On a folding outdoor table, an inner leg hangs from a rail on an 8 mm axle, and this block holds it far enough from the rail for a second leg, 15 mm thick with bolt heads 2 mm proud on its outside, to swing through between them. The rail is 35 mm deep and 15 mm thick under a flat batten, with the axle 21 mm below that batten; the axle brings up to 207 N and enters the rail by only 4.4 mm. A 1.6 mm washer separates block and inner leg, and another the two legs; 3.5 × 30 mm screws are available, and the yearly need is 40,000.

Since both washers are equally thick, the block's thickness is simply the passing leg plus its clearance: 15 mm of leg, 2 mm of bolt head and 2 mm of air make 19 mm.

I make it as deep as the rail, 35 mm, so that its upper edge bears on the batten and the upward part of the hinge load goes straight into it instead of through the screws. The bore is 8.2 mm, a close seat for the axle, and lies 3.5 mm below the block's middle to meet the axle's height.

Acacia strip cut 40 mm long leaves room for a sunk screw 12 mm either side of the bore, with about 4 mm of wood between each recess and the bore. The screws go 11.5 mm into the rail, and glue shares the work. Boring in a jig keeps the three holes in line.

The model, in FreeCAD:

```python
"""Spacer, lying with its rail side on z = 0; +y points down, away from the batten.

The origin is the middle of the rail side. HINGE_DEPTH counts from the batten's upper face.
"""

import FreeCAD as App
import Part
from FreeCAD import Vector

EASE = 2  # radius on the edges of battens, rails, spacers and legs
BATTEN_T = 12
RAIL_W = 35
HINGE_DEPTH = 33
SPACER_L, SPACER_T = 40, 19  # as wide as the rail, so that it passes the hinge's load straight to the batten
SPACER_SCREWS = (-12, 12)  # from the hinge
SLEEVE_SEAT = 8.2
SMALL_CLEAR = 4
RECESS_D = 8
SPACER_HOLE_Y = HINGE_DEPTH - BATTEN_T - RAIL_W / 2


def strip(length, width, thickness, ease):
    """Moulded stock along x, lying on z = 0."""
    box = Part.makeBox(length, width, thickness, Vector(-length / 2, -width / 2, 0))
    edges = [e for e in box.Edges if abs(e.tangentAt(e.FirstParameter).x) > 0.99]
    return box.makeFillet(ease, edges)


result = strip(SPACER_L, RAIL_W, SPACER_T, EASE)
result = result.cut(Part.makeCylinder(SLEEVE_SEAT / 2, SPACER_T, Vector(0, SPACER_HOLE_Y, 0)))
for at in SPACER_SCREWS:
    result = result.cut(Part.makeCylinder(SMALL_CLEAR / 2, SPACER_T, Vector(at, SPACER_HOLE_Y, 0)))
    # 90 degree countersink, as deep as its radius
    result = result.cut(
        Part.makeCone(0, RECESS_D / 2, RECESS_D / 2, Vector(at, SPACER_HOLE_Y, SPACER_T - RECESS_D / 2))
    )

Part.show(result)
```
